Between the fast and slow gears in a toy's head sits one gear that takes the drive over and hands it back to the same axis. It turns on a fixed moulded pin, 2 mm in diameter. Positions along the pin count from the toy's middle plane.
- Driver, 10.6 mm away: 10 teeth, module 0.4, 20°, shift 0.4, tip radius 2.54, root 1.66, from -4.78 to -0.4. It turns at about 1,360 rpm with at most 0.36 mN m.
- Driven wheel, on the same axis as the driver: 41 teeth, module 0.4, shift -0.35, tip radius 8.5, from 1.7 to 3.3.
- Wanted from the driver to this gear: a reduction of about 4.
- Fixed bosses at -3.45 and 4.35.
- Beyond 7.5 mm from the pin, a link swings between -1.1 and 1.1.
- A disc on the driver's axis carries teeth up to -4.0.
- Fifty thousand a year, running dry.

Both meshes share one centre distance, so the tooth numbers follow from 10.6 mm. With module 0.4, a wheel of 42 and the driver's 10 make 10.4 mm, and a shift of 0.1 on the wheel, added to the driver's 0.4, brings it out to fit. That gives 4.2 to 1. For the slow mesh 12 teeth and 41 make exactly 10.6; a shift of 0.4 keeps the small pinion's roots strong and nearly cancels the big wheel's.

The link decides where the wheel lies. It is 1.1 mm wide and ends at -1.9, which leaves 0.8 mm to the link. The slim pinion carries on past the link's plane to 3.8.

Wheel and pinion are one acetal moulding, so nothing can slip between them. The bore is 2.2 mm, since the pin is moulded too, and 7.5 mm long, which keeps the thin wheel from rocking. A hub and a collar at the ends take the thrust, with 0.15 mm of float at each.

The part in CadQuery (millimetres):

```python
"""Compound gear."""

from math import acos, cos, degrees, pi, radians, sin, tan
import cadquery as cq

DRAFT = 0.7
SLOPE = tan(radians(DRAFT))
PLAY = 0.2
SNUG = 0.05
LEAD_IN = 0.3
SHAFT_D = 2
PRESSURE_ANGLE, BACKLASH = 20, 0.04
COMPOUND_WHEEL = (0.4, 42, 0.1, 8.86, 7.9)
COMPOUND_PINION = (0.4, 12, 0.4, 2.94, 1.95)
HUB_D = 4.6
COMPOUND_START, COMPOUND_FACE, COMPOUND_PINION_END, COMPOUND_END = -3.3, (-3, -1.9), 3.8, 4.2  # a link swings past the wheel's face at -1.9


def polar(radius, angle):
    return radius * cos(radians(angle)), radius * sin(radians(angle))


def turned(steps):
    """A round feature from its (diameter, level) steps."""
    points = [(0, steps[0][1]), *[(d / 2, level) for d, level in steps], (0, steps[-1][1])]
    return cq.Workplane("XZ").polyline(points).close().revolve(360, (0, 0, 0), (0, 1, 0))


def boss(d, root, end):
    """A drafted post, d across at its end."""
    return turned([(d + 2 * SLOPE * abs(end - root), root), (d, end)])


def bore(d, start, end):
    """A through hole with a lead-in at each end."""
    return turned([(d + LEAD_IN, start), (d, start + LEAD_IN), (d, end - LEAD_IN), (d + LEAD_IN, end)])


def tooth_angle(gear, radius):
    """Half the angle that an involute tooth fills at this radius."""
    module, teeth, shift, *_ = gear
    pitch, alpha = module * teeth / 2, radians(PRESSURE_ANGLE)
    beta = acos(min(pitch * cos(alpha) / radius, 1))
    return (module * (pi / 2 + 2 * shift * tan(alpha)) - BACKLASH) / (2 * pitch) + tan(alpha) - alpha - tan(beta) + beta


def toothed(gear, level):
    """The outline of a spur gear, with a tooth on +X."""
    module, teeth, _, tip, root = gear
    foot = max(module * teeth / 2 * cos(radians(PRESSURE_ANGLE)), root)
    flank = [(r, degrees(tooth_angle(gear, r))) for r in (root, foot, (foot + tip) / 2, tip)]
    outline = cq.Workplane("XY", origin=(0, 0, level))
    for k in range(teeth):
        rise, fall = ([polar(r, 360 * k / teeth + way * a) for r, a in flank] for way in (-1, 1))
        outline = outline.lineTo(*rise[0]) if k else outline.moveTo(*rise[0])
        if foot > root:
            outline = outline.lineTo(*rise[1])
        outline = outline.threePointArc(rise[2], rise[3]).lineTo(*fall[3]).threePointArc(fall[2], fall[1])
        if foot > root:
            outline = outline.lineTo(*fall[0])
    return outline.close()


def spur(gear, start, end):
    return toothed(gear, start).extrude(end - start)


def collar(pinion, start, end):
    """A thrust collar on a pinion's end, just within its roots."""
    return boss(2 * pinion[4] - SNUG, start, end)


result = (
    spur(COMPOUND_WHEEL, *COMPOUND_FACE)
    .union(spur(COMPOUND_PINION, COMPOUND_FACE[1], COMPOUND_PINION_END))
    .union(boss(HUB_D, COMPOUND_FACE[0], COMPOUND_START))
    .union(collar(COMPOUND_PINION, COMPOUND_PINION_END, COMPOUND_END))
    .cut(bore(SHAFT_D + PLAY, COMPOUND_START, COMPOUND_END))
)
```
